- A strip that closes the long slot in a conveyor's side wall and hides the frame screws in it. It must come off by hand tool for service.
- Datum: the slot's centre line on the wall's flat outer face.
- Slot: 6.2 mm mouth between lips 3 mm thick. Behind them it widens to 16.3 mm; its floor is 9.75 mm deep.
- Eight screw holes, 11 mm in diameter, cut through the lips along the slot.
- End caps stand 1,800 mm apart at the slot's ends.
- Room: small access covers begin 8 mm below the centre line. Above it the face stays flat for 17 mm.
- No load but knocks and wiping.
- The wall is aluminium. It warms to about 85 °C; oil and wash water reach it.
- 200 a year.

The strip has one section from end to end and carries nothing, so it is an extruded plastic profile, cut to length. Polypropylene bears oil, water and 85 °C, and is flexible enough to snap in. It is red.

Its face is 15 mm wide and 1 mm thick. That covers the 11 mm screw holes with 2 mm to spare on each side, and stays 0.5 mm clear of the access covers.

Two legs, 1 mm thick, fit the 6.2 mm mouth. Each has a barb that stands out 0.4 mm behind the 3 mm lip, and a tapered tip that leads it in. The legs bend inward as the strip is pressed on, then spring out. They hold along the lips between the screw holes, so no screws or glue are needed. Holding faces square to the legs would lock behind the lips, and the barbs might tear when the strip is prised up for service. So these faces slope at 45°, from the leg at the lip's back to the barb's crest 0.4 mm deeper. At a friction of 0.3, (1 − 0.3) / (1 + 0.3) = 0.54 of the pull then bends the legs inward, and the strip comes off.

At 1,784 mm long, it leaves 8 mm free at each end cap. Warmed by 65 K, PP grows by about 1,784 × 1.2e-4 × 65 = 13.9 mm, and the aluminium wall by 1,800 × 2.3e-5 × 65 = 2.7 mm. So the strip needs 11.2 mm of room and has 16 mm, enough even for a PP that grows by a quarter more. With only 2 mm free at each end cap it would be 7 mm short, press on the end caps and perhaps bow out. Whether the strip stays flat with 8 mm is to be tested.

CAD program (OpenSCAD, mm):

```openscad
// Slot cover.

$fn = 96;

SLOT6 = [6.2, 3, 9.75, 16.3, 7];  // slot I6
LENGTH = 1800;
STRIP_PLAY = 8;  // at each end: the warm strip grows more than the wall
STRIP_W = 15;
STRIP_T = 1;
BARB = 0.4;  // of the slot cover
BARB_L = 1.8;
STRIP_L = LENGTH - 2 * STRIP_PLAY;

module half_section() {
    mouth = SLOT6[0] / 2;
    lip = SLOT6[1];
    polygon([
        [0, 0], [STRIP_T, 0], [STRIP_T, (STRIP_W - STRIP_T) / 2],
        [STRIP_T / 2, STRIP_W / 2], [0, STRIP_W / 2], [0, mouth], [-lip, mouth],
        [-lip - BARB, mouth + BARB],  // the barb holds on a 45 degree slope, so that the strip can be prised off
        [-lip - BARB_L, mouth - BARB],
        [-lip - BARB_L, mouth - STRIP_T], [0, mouth - STRIP_T]
    ]);
}

module slot_cover_section() {
    union() {
        half_section();
        mirror([0, 1]) half_section();
    }
}

// Snaps into the outer slot, over the frame screws.
module slot_cover() {
    rotate([90, 0, 0])
        linear_extrude(height = STRIP_L, center = true)
            slot_cover_section();
}

slot_cover();
```
